Needed: 600 housings a year for the last drive of a robot arm, a Ø82 pipe elbow. Datum: centre of the mouth, Z inward; the side leg runs along X at z = 88 and ends at x = 73.
- Seal lip running on Ø77.2, 3.2 deep from the mouth.
- Bearing Ø76 from z = 14 to 22, clamped by an M77 × 0.75 ring nut.
- Gear brim and bearing plate, both Ø72, and motor carrier, Ø71.5, stacked on a seat at z = 38.5 (carrier's pilot Ø57): twelve M3 on Ø66 from 0°, 3 mm dowel at 195°.
- Side leg: Ø72 spigot, 10 deep; 3 mm pin toward the mouth, 6 from the end; eight M3 countersunk radial screws from 22.5° beside it.
- Flush bands, 10 × 0.8, centred 6 from both ends.
- Cover edge: z = 78, from x = −20 an arc up to (48, 129). M2.5 screws at (−36, 0, 78) and (26, ±28, 89).
- Zero marks in the XZ plane at both ends.
- 54 Nm peak, IP54.

A curved hollow with 4 mm walls calls for a sand core, so the housing is gravity cast in A356 and machined where parts fit.

Gear and output bearing must share one axis. The working bores therefore shrink inward, from 77.2 through 76 and 72 to 57 mm, and can be turned from the mouth in one chucking. A relief behind the thread lets the tool run out. The gear's seat is a ring 10 mm thick, tapped for the twelve M3 screws. At 54 Nm each carries 54 / (12 × 0.033) = 136 N.

The side leg has a ledge for the spigot to stop on and a keyway for its pin. The zero marks are 120° V grooves, 0.5 deep, engraved after casting.

The weak place is the mouth. The band groove leaves only (80.4 − 77.2) / 2 = 1.6 mm of wall, so the housing must be chucked gently and kept from knocks before the joint is closed.

The model, in build123d:

```python
"""Tool housing. The wrist joints' small housing with a second band groove, at its mouth, and engraved zero marks of its own."""

import math
from functools import cache
from build123d import *

FOREARM = 335  # axis 3 to axis 4
GAP = 1  # running gap between two links
RATIO = 101  # a 100 to 1 gear whose flexspline is held
EFFICIENCY = 0.65  # of a gear with its two seals
PITCH = {2: 0.4, 2.5: 0.45, 3: 0.5, 4: 0.7, 6: 1, 10: 0.75, 12: 0.75, 20: 1.5, 77: 0.75}
CLEAR = {2.5: 2.9, 3: 3.4, 4: 4.5, 8: 9}
CAP_HEAD = {2.5: (4.5, 2), 3: (5.5, 2.5), 4: (7, 3)}  # ISO 4762: head, key
SUNK_HEAD = {3: (6.72, 2), 4: (8.96, 2.5)}  # ISO 10642: head, key
PILOT, PILOT_PLAY = 2.5, 0.01  # length and play of the pilots that centre the wave generator: fine-turned to H7 on j6, drawn home by the screws
PIN_GRIP = 0.02
LEAD = 0.5  # lead-in chamfer
SOCKET_WALL, SOCKET_DEPTH = 5, 10
FLOOR_WIDTH, FLOOR_T = 4, 5  # the ledge that the spigot stops on
SCREW_LINE = 6  # from the socket's end
SCREW_SINK = 0.25  # heads lie below the band
KEY_D = 3
KEYWAY = 3.2
KEYWAY_END = 0.5
BAND_W, BAND_T = 10, 0.8
GROOVE_W = BAND_W + 0.2
BAND_END = SCREW_LINE + GROOVE_W / 2
MARK_L, MARK_W, MARK_DEPTH, MARK_OFF = 10, 1.5, 0.5, 2  # zero marks on both sides of a running gap
MARK_VEE = 120  # of the engraved ones
WALL = 4
THROAT = 10  # radius inside the bend
SEAT_T = 10  # the ring that the gear is screwed to
LUG_W, LUG_H, BOSS_H, SPOT_D = 9, 8, 13, 10
COVER_THREAD = 9
RING_W = 2.6
RING_H = 4
BEARINGS = {6807: (35, 47, 7), 6806: (30, 42, 7), 6707: (35, 44, 5), 6705: (25, 32, 4), 6702: (15, 21, 4), 6701: (12, 18, 4)}
BEARING_W = 7
SEAL_W = 4
WASHER_H = 1
SNAP_T = 1.5
CARRIER_THREAD = 7.3
BRAKE_RIM = 1.2
HUB_L = 11
TIP_L = 2.2
COIL_GAP = 1
NOTCH_W = 7  # way out for the motor leads
MOTOR_LEAD, BRAKE_LEAD = -25, 22  # degrees from the side leg
POST_H = 8
BOARD_T = 1.6
READ_GAP, MOTOR_RING_H, OUTPUT_RING_H = 1.5, 5, 4  # encoder rings run 0.6 off their chips
RING_FLOOR = 1.2
SET_RANGE = 0.3
ROLLER_D = 76
ROLLER_W = 8
SHOULDER_T = 1.5
NUT_M = 77
NUT_RELIEF = 1.5


class ArmTrain:
    """What joints 1 to 3 share"""
    family = "Arm"
    front, rear, steady = BEARINGS[6807], BEARINGS[6806], BEARINGS[6702]
    nested, trough_depth = True, 2  # the end windings lie round the bearings, in a dish of the bearing plate and a trough of the carrier
    tube, shaft_bore, seal_d, tube_seal_d = 15, 19, 42, 21
    hub_pcd, hub_m = 28, 3
    brake_d, brake_l, brake_pcd, brake_seat, flats = 72, 15, 64, 28, 26
    brake_grams = (310, 25)
    ring_seat, board_d, post_af = 25, 76, 6
    plugs = {"side power": (22, 30), "tube power": (22, 66), "motor": (27, MOTOR_LEAD), "brake": (32, BRAKE_LEAD), "sensor": (29, -94),
             "side signal": (32, 48), "tube signal": (29, -66)}  # J1 to J7: radius, angle
    poles = "GND +48V"  # of an XT30
    speed = 150


class WristTrain:
    """What joints 4 to 6 share"""
    family = "Wrist"
    front, rear, steady = BEARINGS[6806], BEARINGS[6705], BEARINGS[6701]
    nested, trough_depth = False, 0
    tube, shaft_bore, seal_d, tube_seal_d = 12, 14.5, 37, 16
    hub_pcd, hub_m = 23, 2.5
    brake_d, brake_l, brake_pcd, brake_seat, flats = 54, 14, 47, 24, 22
    brake_grams = (145, 14)
    ring_seat, board_d, post_af = 21, 62, 5
    plugs = {"side power": (24, 22), "tube power": (24, -51), "motor": (25, MOTOR_LEAD), "brake": (26.5, 47), "sensor": (25, -98),
             "side signal": (24.5, 70), "tube signal": (24.5, -75)}  # J1 to J7: radius, angle
    poles, inlet = "+48V GND", "INLET GND"  # J1, a Micro-Fit, lies ahead of the board's fuse; J2 behind it is a Nano-Fit, so they can't be swapped
    speed = 180


def stacked(j):
    """Works out where each part of a joint begins, from the housing's mouth inward, and what it gives without end."""
    j.spigot_r = j.r - SOCKET_WALL
    j.bore_r = j.spigot_r + 0.5
    j.z_spigot = -GAP - SOCKET_DEPTH
    j.z_flange = j.web - GAP
    j.z_spoke = j.z_flange - j.spoke_h
    j.z_gear = j.z_flange + j.plate_t
    j.z_race = j.z_gear + j.spline_l + 0.5
    j.z_rollers = j.z_gear + j.spline_l + SHOULDER_T
    j.z_hub = j.z_gear + 1.5
    j.z_shaft = j.z_hub + HUB_L
    j.z_plate = j.z_gear + j.gear_l
    j.z_brim = j.z_plate - PILOT - 1
    j.z_front = j.z_plate - j.front_off
    j.z_snap = j.z_front - SNAP_T
    j.z_nose = j.z_snap - 1 - SEAL_W
    j.z_seat = j.z_plate + 2 * j.plate_t
    j.z_stack = j.z_front + j.front[2] + j.stack_off
    j.z_carrier = min(j.z_plate + j.plate_t, j.z_stack - 0.5 - PILOT)  # the plate's pilot stops short of the stator
    j.z_dish = j.z_stack - j.coil - COIL_GAP
    j.z_coil_end = j.z_stack + j.stack + j.coil
    j.z_wall = j.z_coil_end + COIL_GAP
    j.z_rear = j.z_wall - j.trough_depth
    j.z_brake = j.z_rear + BEARING_W + WASHER_H + 1.5
    j.z_rim = j.z_brake + BRAKE_RIM
    j.z_board = j.z_brake + j.brake_l + POST_H
    j.z_ring = j.z_board - READ_GAP - MOTOR_RING_H
    j.z_shaft_end = j.z_board - READ_GAP - RING_FLOOR - SET_RANGE
    j.z_steady = j.z_ring - 1 - j.steady[2]
    j.z_top = j.z_board + BOARD_T
    j.z_tube_end = j.z_top + READ_GAP + OUTPUT_RING_H + TIP_L
    j.coil_r = (j.motor_d / 2 - j.rim + j.gap_d / 2 + 1.3) / 2
    j.notch_r = max(j.coil_r, j.rear[1] / 2 + 1.5 + NOTCH_W / 2)
    j.post_thread = j.z_brake - j.z_wall if j.nested else CARRIER_THREAD
    j.brim_d = j.gear_pcd - 8
    j.spoke_angle = 360 / j.coupling_n  # midway between two coupling screws
    j.rated = min(j.average, math.floor(j.motor_nm * RATIO * EFFICIENCY))
    j.peak = min(j.gear_peak, 2 * j.rated)
    j.amps = round(j.motor_amps * j.rated / (j.motor_nm * RATIO * EFFICIENCY), 1)
    return j


@stacked
class Medium(ArmTrain):
    """Joint 3"""
    name = "Medium"
    r, main, side, bend = 50, 85, 75, 10
    seam = (78, -16, 53, 135)
    heel_screw, lug_screw, cover_m = (-37, 25), (32, 36), 3
    coupling_n, coupling_m = 8, 4
    web, plate_t = 5, 3
    hub_bore_r, root_r, lobe_r, window_r, spoke_w, spoke_h = 20.5, 26, 35, 40, 3.8, 10.5  # torque sensor
    size, gear_d, gear_l, gear_pcd, gear_n, gear_m, gear_screw = 20, 90, 29, 84, 12, 3, 35
    spline_d, spline_l, track_d, out_pcd, out_m, out_screw = 70, 8.5, 72.5, 62, 3, 14
    motor_d, stack, coil, gap_d, rotor_bore, rim, stack_off = 70, 22, 5, 51, 40, 2, 5.5
    carrier_d, trough_w, front_off = 77, 10, 5
    front = BEARINGS[6707]  # slim enough to lie inside the flexspline
    gear_grams, motor_grams = (60, 315, 180, 120, 120), (196, 110, 133)
    motor_nm, motor_amps, average, gear_peak = 1, 7.7, 64, 107
    brake, brake_nm = "Elbow brake", 0.8


@stacked
class Small(WristTrain):
    """Joints 4 to 6"""
    name = "Small"
    r, main, side, bend = 41, 88, 73, 9
    seam = (78, -20, 48, 129)
    heel_screw, lug_screw, cover_m = (-36, 0), (26, 28), 2.5
    coupling_n, coupling_m = 8, 3
    web, plate_t = 4, 3
    hub_bore_r, root_r, lobe_r, window_r, spoke_w, spoke_h = 14.5, 19.5, 29.8, 32, 2.8, 8  # torque sensor
    size, gear_d, gear_l, gear_pcd, gear_n, gear_m, gear_screw = 17, 72, 26.5, 66, 12, 3, 20
    spline_d, spline_l, track_d, out_pcd, out_m, out_screw = 60, 6.5, 67, 54, 3, 20
    motor_d, stack, coil, gap_d, rotor_bore, rim, stack_off = 50, 14, 4, 37, 28, 1.6, 5
    carrier_d, front_off = 57, 0.5
    gear_grams, motor_grams = (45, 50, 40, 62, 75), (70, 35, 52)
    motor_nm, motor_amps, average, gear_peak = 0.42, 4.4, 51, 70
    brake, brake_nm = "Wrist brake", 0.3


class Forearm:
    """The forearm casting: z from its socket's end, x along the arm"""
    r = Medium.r
    stub, top, under = 15, 115, 24  # the bend starts here; outer and inner face at the elbow
    oval = (58, 47.5, 42.5, 68.5)  # x, half width, half thickness, centre z
    tip = (FOREARM - Small.side, 37, 37, 62)
    fullness = (3.1, 1.1, 0.7)  # of the bend: outside, flank, throat
    draft = 2  # lets the cover leave its mould
    seam = (33, -50, 55, 111)
    heel_screw, lug_screw, cover_m = (-23, 29), (38, 25), 3
    bore_r = 29  # inside the spigot


UP = (Align.CENTER, Align.CENTER, Align.MIN)
DOWN = (Align.CENTER, Align.CENTER, Align.MAX)
FLIP = Rot(180, 0, 0)


def polar(r, angle, z=0):
    return (r * math.cos(math.radians(angle)), r * math.sin(math.radians(angle)), z)


def circle_of(pcd, n, z=0, start=0):
    return [polar(pcd / 2, start + k * 360 / n, z) for k in range(n)]


def chamfered(points):
    """An outline of (r, z) corners; a third number breaks that corner."""
    out = []
    for before, p, after in zip(points[-1:] + points, points, points[1:] + points[:1]):
        for q in (before, after) if len(p) > 2 else (None,):
            t = p[2] / math.dist(p[:2], q[:2]) if q else 0
            out.append((p[0] + t * (q[0] - p[0]), p[1] + t * (q[1] - p[1])) if q else p)
    return out


def section(points):
    """Half a section through the Z axis, to be revolved."""
    with BuildSketch(Plane.XZ) as half:
        with BuildLine():
            Polyline(*chamfered(points), close=True)
        make_face()
    return half.sketch


def ring(r0, r1, z0, z1):
    return section([(r0, z0), (r1, z0), (r1, z1), (r0, z1)])


def drill_depth(m, depth):
    return depth + 3 * PITCH[m]


@cache
def tapped(m, depth):
    """A blind tapped hole, down from z = 0."""
    core = (m - PITCH[m]) / 2
    with BuildPart() as hole:
        revolve(section([(0, 0), (m / 2, 0), (m / 2, -depth), (core, -depth), (core, -drill_depth(m, depth)), (0, -drill_depth(m, depth))]))
    return hole.part


def radial(r, angle, z):
    """A place on a barrel, its Z axis pointing outward."""
    return Rot(0, 0, angle) * Pos(r, 0, z) * Rot(0, 90, 0)


def coupling_angles(j):
    return [(k + 0.5) * 360 / j.coupling_n for k in range(j.coupling_n)]


@cache
def socket_cut(j, outer):
    """What is machined out of a socket that ends on z = 0 and opens toward +Z; the screws sit at radius outer."""
    head, hole, bore = SUNK_HEAD[j.coupling_m][0] / 2 + SCREW_SINK + 0.2, CLEAR[j.coupling_m] / 2, j.spigot_r
    with BuildPart() as cut:
        revolve(section([(0, -SOCKET_DEPTH), (bore, -SOCKET_DEPTH), (bore, -LEAD), (bore + 2 * LEAD, LEAD), (0, LEAD)]))
        with BuildSketch(Plane.XY.offset(LEAD)):
            SlotCenterPoint((bore - 1, 0), (bore + KEYWAY_END, 0), KEYWAY)
        extrude(amount=-LEAD - SCREW_LINE - KEY_D + 1)
        with Locations([radial(outer + 0.2, a, -SCREW_LINE) for a in coupling_angles(j)]):
            Cylinder(hole, SOCKET_WALL, align=DOWN)
            Cone(hole, head, head - hole, align=DOWN)
    return cut.part


def band_groove(j, middle):
    return ring(j.r - BAND_T, j.r + 1, middle - GROOVE_W / 2, middle + GROOVE_W / 2)


@cache
def engraved_mark(length):
    """A V groove along X, down from z = 0."""
    half, run = 2 * MARK_DEPTH * math.tan(math.radians(MARK_VEE / 2)), length - MARK_W
    with BuildPart() as mark:
        with BuildSketch(Plane.YZ):
            Polygon((0, -MARK_DEPTH), (half, MARK_DEPTH), (-half, MARK_DEPTH), align=None)
        extrude(amount=run / 2, both=True)
        for side in (1, -1):
            end = Pos(side * run / 2, 0) * Rot(0, 0, -side * 90)
            revolve(end * section([(0, -MARK_DEPTH), (half, MARK_DEPTH), (0, MARK_DEPTH)]), end.z_axis, 180)
    return mark.part


def tool_housing_marks():
    """At zero the wrist's last bend stands square to the one before it, so its marks lie in the plane of the bend."""
    return [end * radial(Small.r, side, BAND_END + MARK_OFF + MARK_L / 2) for end in (Pos(), port(Small) * FLIP) for side in (0, 180)]


def stack_pin(j, z=0):
    return polar(j.gear_pcd / 2, 180 + 180 / j.gear_n, z)


def port(j):
    """The end of a housing's side leg, Z outward."""
    return Pos(j.side, 0, j.main) * Rot(0, 90, 0)


QUARTER = (1, math.sqrt(0.5), 1)  # weights of a quarter circle


@cache
def elbow(j, inset=0, start=0, stop=0):
    """A pipe elbow, inset from the skin: up Z from start, round the corner, along X to stop past the socket's end."""
    r, turn = j.r - inset, j.main - j.bend
    with BuildPart() as main_leg:
        with BuildSketch(Plane.XY.offset(start)):
            Circle(r)
        extrude(amount=turn - start)
        split(bisect_by=Plane((0, 0, turn), z_dir=(r + THROAT - j.bend, 0, r)), keep=Keep.BOTTOM)
    with BuildPart() as side_leg:
        with BuildSketch(Plane((j.bend, 0, j.main), x_dir=(0, 0, -1), z_dir=(1, 0, 0))):
            Circle(r)
        extrude(amount=j.side + stop - j.bend)
        split(bisect_by=Plane((j.bend, 0, j.main), z_dir=(r, 0, r + THROAT - j.bend)), keep=Keep.TOP)
    faces = [f for leg in (main_leg, side_leg) for f in leg.faces() if f.geom_type == GeomType.CYLINDER or len(f.edges()) == 1]
    heel = Edge.make_three_point_arc((0, -r, turn), (-r, 0, turn), (0, r, turn))
    faces.append(Face.revolve(heel, 90, Axis((j.bend, 0, turn), (0, 1, 0))))
    for y in (r, -r):  # the throat's blend passes into the centre line's radius toward the flanks
        net = [[(h, w, j.main - h - k), (h, w, j.main - h), (h + k, w, j.main - h)] for h, w, k in ((0, y, j.bend), (r, y, THROAT), (r, 0, THROAT))]
        faces.append(Face.make_bezier_surface(net, [[a * b for b in QUARTER] for a in QUARTER]))
    return Solid(Shell(faces)).fix()


def seam_radius(j):
    level, x0, x1, z1 = j.seam
    return ((x1 - x0) ** 2 + (z1 - level) ** 2) / (2 * (z1 - level))


def seam_height(j, x):
    level, x0 = j.seam[:2]
    return level + seam_radius(j) - math.sqrt(seam_radius(j) ** 2 - max(x - x0, 0) ** 2)


@cache
def above_seam(j, lift=0):
    """All that lies on the cover's side of the seam, by more than lift."""
    (level, x0, *_), big = j.seam, seam_radius(j)
    with BuildPart() as above:
        with BuildSketch(Plane.XZ):
            with BuildLine():
                RadiusArc((x0, level + lift), (x0 + big - lift, level + big), lift - big)
                Polyline((x0 + big - lift, level + big), (x0 + big - lift, 300), (-200, 300), (-200, level + lift), (x0, level + lift))
            make_face()
        extrude(amount=200, both=True)
    return above.part


def cover_screws(j):
    """The cover screws: x, y, the height of their seat on the casting, and whether the seat is part of the rim."""
    lug = lambda x: math.floor(seam_height(j, x - SPOT_D / 2)) - 2
    in_rim = j is not Forearm
    (hx, hy), (lx, ly) = j.heel_screw, j.lug_screw
    return [(hx, y, j.seam[0] if in_rim else lug(hx), in_rim) for y in sorted({hy, -hy})] + [(lx, y, lug(lx), False) for y in (-ly, ly)]


def well_d(j):
    return CAP_HEAD[j.cover_m][0] + 1


def cone_r(j):
    return well_d(j) / 2 + 0.25


def ear(x, y, z, width, outward):
    """A round-ended tongue from a screw to the wall: straight out from the axis, or along Y."""
    angle = math.degrees(math.atan2(y, x if outward else 0))
    with BuildSketch(Plane.XY.offset(z)) as tongue:
        with Locations(Pos(x, y) * Rot(0, 0, angle) * Pos(15, 0)):
            SlotCenterToCenter(30, width)
    return tongue.sketch


@cache
def cover_lugs(j):
    with BuildPart() as lugs:
        for x, y, z, in_rim in cover_screws(j):
            if in_rim:
                extrude(ear(x, y, z - BOSS_H, LUG_W, True), amount=BOSS_H + 1.5)
            else:
                extrude(ear(x, y, z - LUG_H, LUG_W, False), amount=LUG_H + 1)
    return lugs.part


@cache
def cover_threads(j):
    with BuildPart() as holes:
        for x, y, z, in_rim in cover_screws(j):
            with Locations((x, y, z)):
                if in_rim:
                    add(tapped(j.cover_m, COVER_THREAD))
                else:
                    Cylinder(SPOT_D / 2, 1.5, align=UP)
                    Cone(1, cone_r(j), cone_r(j) - 1, align=DOWN)
                    Cylinder(j.cover_m / 2, LUG_H + 0.5, align=DOWN)
    return holes.part


@cache
def housing_room(j):
    """The cast hollow behind the gear's seat."""
    with BuildPart() as room:
        add(elbow(j, WALL, 0, -SOCKET_DEPTH - FLOOR_T))
        Cylinder(j.r, j.z_seat + SEAT_T, align=UP, mode=Mode.SUBTRACT)
        add(cover_lugs(j), mode=Mode.SUBTRACT)
    return room.part


def mouth_r(j):
    return j.spigot_r + RING_W


def gear_bore(j, thread_r=NUT_M / 2):
    """From the mouth inward: the gap ring's recess, the gear's bore, the carrier's pilot. A wrist also has the nut's thread, and two seats
    in line: the output bearing's centres the circular spline, and the bearing plate's the wave generator."""
    mouth, pilot, back = mouth_r(j), j.carrier_d / 2, RING_H - GAP + 0.2
    steps = [(j.bore_r, back), (j.bore_r, j.z_seat)]
    if j is Small:
        seat, start, stop = (ROLLER_D + PILOT_PLAY) / 2, j.z_rollers + LEAD, j.z_rollers + ROLLER_W
        steps = [(thread_r, back), (thread_r, start - NUT_RELIEF), (seat, start), (seat, stop), (j.bore_r, stop), (j.bore_r, j.z_plate),
                 (j.gear_d / 2, j.z_plate + LEAD), (j.gear_d / 2, j.z_seat)]
    return [(mouth + LEAD, 0), (mouth, LEAD), (mouth, back), *steps, (pilot + LEAD, j.z_seat), (pilot, j.z_seat + LEAD), (pilot, j.z_seat + SEAT_T + 1)]


@cache
def plain_housing(j):
    with BuildPart() as part:
        add(elbow(j))
        add(housing_room(j), mode=Mode.SUBTRACT)
        add(above_seam(j), mode=Mode.SUBTRACT)
        revolve(section([(0, 0), *gear_bore(j), (0, j.z_seat + SEAT_T + 1)]), mode=Mode.SUBTRACT)
        if j is Small:
            revolve(ring(j.bore_r, mouth_r(j), j.z_rollers + LEAD - NUT_RELIEF, j.z_rollers + LEAD), mode=Mode.SUBTRACT)
        with Locations(circle_of(j.gear_pcd, j.gear_n, j.z_seat)):
            Cylinder(j.gear_m / 2, SEAT_T + 1, align=UP, mode=Mode.SUBTRACT)
        with Locations(stack_pin(j, j.z_seat)):
            Cylinder((KEY_D - PIN_GRIP) / 2, SEAT_T + 1, align=UP, mode=Mode.SUBTRACT)
        with Locations(port(j)):
            Cylinder(j.spigot_r - FLOOR_WIDTH, SOCKET_DEPTH + FLOOR_T + 1, align=DOWN, mode=Mode.SUBTRACT)
        revolve(port(j) * band_groove(j, -SCREW_LINE), port(j).z_axis, mode=Mode.SUBTRACT)
        with Locations(port(j)):
            add(socket_cut(j, j.r - BAND_T), mode=Mode.SUBTRACT)
        add(cover_threads(j), mode=Mode.SUBTRACT)
    return part.part


with BuildPart() as part:
    add(plain_housing(Small))
    revolve(band_groove(Small, SCREW_LINE), mode=Mode.SUBTRACT)
    with Locations(tool_housing_marks()):
        add(engraved_mark(MARK_L), mode=Mode.SUBTRACT)

result = part.part
```
